- The fixed half of a 29 mm outrunner motor. It joins stator and bearings to a quadcopter's arm.
- Datum: the arm's top face, on the motor axis. The arm wall is 1 mm thick. Two M3 × 5 screws come up through it, 16 mm apart along the arm; other frames use two M3 screws 19 mm apart, across it.
- Two bearings, 7.938 mm outside and 3.571 wide, have their outer faces at 0 and 22 mm. Their inner rings, 4.6 mm across, turn.
- The stator has a 10.06 mm bore and sits from 7.5 to 19.5 mm; its coils hang down to 5.2 mm.
- The turning ring, 29 mm outside, starts at 4.5 mm.
- Three 1.8 mm leads, in a sleeve of 0.4 mm wall, go down 12.1 mm from the axis, on the hub side.
- Lift 8.9 N, peak torque 0.17 N m. The coils need air.
- 4,000 a year.

Bearings and stator must share one axis, so flange, shoulder and tube are one turned piece of 6061-T6; the holes are milled and it is anodised.

The flange is 4 mm thick. That uses all the thread that a 5 mm screw offers above the 1 mm wall, and leaves 0.5 mm under the turning ring. Peak torque puts only 0.17 / 0.016 = 11 N on each screw.

A 12 mm shoulder stops the stator at 7.5 mm, and the 10 mm tube centres it. Each end of the tube has a 7.96 mm seat, in which the bearing is bonded. The 6.5 mm bore between them touches only the outer rings. The wall round the upper bearing is 1 mm.

Four 4.5 mm vents let air up to the coils. A 7.2 × 2.8 mm slot takes the leads side by side: inside the sleeve 6.4 × 2 mm remains. Both screw pairs are tapped, so the motor also fits other frames.

CAD program (FreeCAD, mm):

```python
"""Motor base."""

import math

import FreeCAD as App
import Part
from FreeCAD import Vector

M3 = 3
LEAD_IN = 0.3
MOTOR_D = 29
BASE_FLANGE = 4
BASE_SHOULDER_D, TUBE_D, TUBE_BORE, TUBE_TOP = 12, 10, 6.5, 22
MOUNT_ALONG, MOUNT_ACROSS = 16, 19  # M3 pattern of 28 mm outrunners
VENT_D, VENT_RADIUS = 4.5, 10
LEAD_RADIUS = 12.1
BASE_LEAD_SLOT = (7.2, 2.8)
BEARING_WIDTH = 3.571
BEARING_SEAT = 7.96
STATOR_BOTTOM = 7.5


def polar_holes(diameter, radius, count, start=0):
    holes = []
    for i in range(count):
        angle = math.radians(start + i * 360 / count)
        center = Vector(radius * math.cos(angle), radius * math.sin(angle), 0)
        holes.append(Part.makeCylinder(diameter / 2, BASE_FLANGE, center))
    return holes


base = Part.makeCylinder(MOTOR_D / 2, BASE_FLANGE).multiFuse([
    Part.makeCylinder(BASE_SHOULDER_D / 2, STATOR_BOTTOM),
    Part.makeCylinder(TUBE_D / 2, TUBE_TOP),
]).removeSplitter()
base = base.cut(Part.makeCylinder(TUBE_BORE / 2, TUBE_TOP))
for z in (0, TUBE_TOP - BEARING_WIDTH):  # bearing seats
    base = base.cut(Part.makeCylinder(BEARING_SEAT / 2, BEARING_WIDTH, Vector(0, 0, z)))

ends = [
    e for e in base.Edges
    if isinstance(e.Curve, Part.Circle)
    and (abs(e.CenterOfMass.z) < 1e-4 or abs(e.CenterOfMass.z - TUBE_TOP) < 1e-4)
]
base = base.makeChamfer(LEAD_IN, ends)

holes = polar_holes(M3, MOUNT_ALONG / 2, 2)  # tapped M3
holes += polar_holes(M3, MOUNT_ACROSS / 2, 2, 90)  # tapped M3
holes += polar_holes(VENT_D, VENT_RADIUS, 4, 45)

slot_length, slot_width = BASE_LEAD_SLOT
r = slot_width / 2
y = slot_length / 2 - r
left, right = -LEAD_RADIUS - r, -LEAD_RADIUS + r
slot = Part.Wire([
    Part.LineSegment(Vector(right, -y, 0), Vector(right, y, 0)).toShape(),
    Part.Arc(Vector(right, y, 0), Vector(-LEAD_RADIUS, y + r, 0), Vector(left, y, 0)).toShape(),
    Part.LineSegment(Vector(left, y, 0), Vector(left, -y, 0)).toShape(),
    Part.Arc(Vector(left, -y, 0), Vector(-LEAD_RADIUS, -y - r, 0), Vector(right, -y, 0)).toShape(),
])
holes.append(Part.Face(slot).extrude(Vector(0, 0, BASE_FLANGE)))

for hole in holes:
    base = base.cut(hole)

result = base
Part.show(result)
```
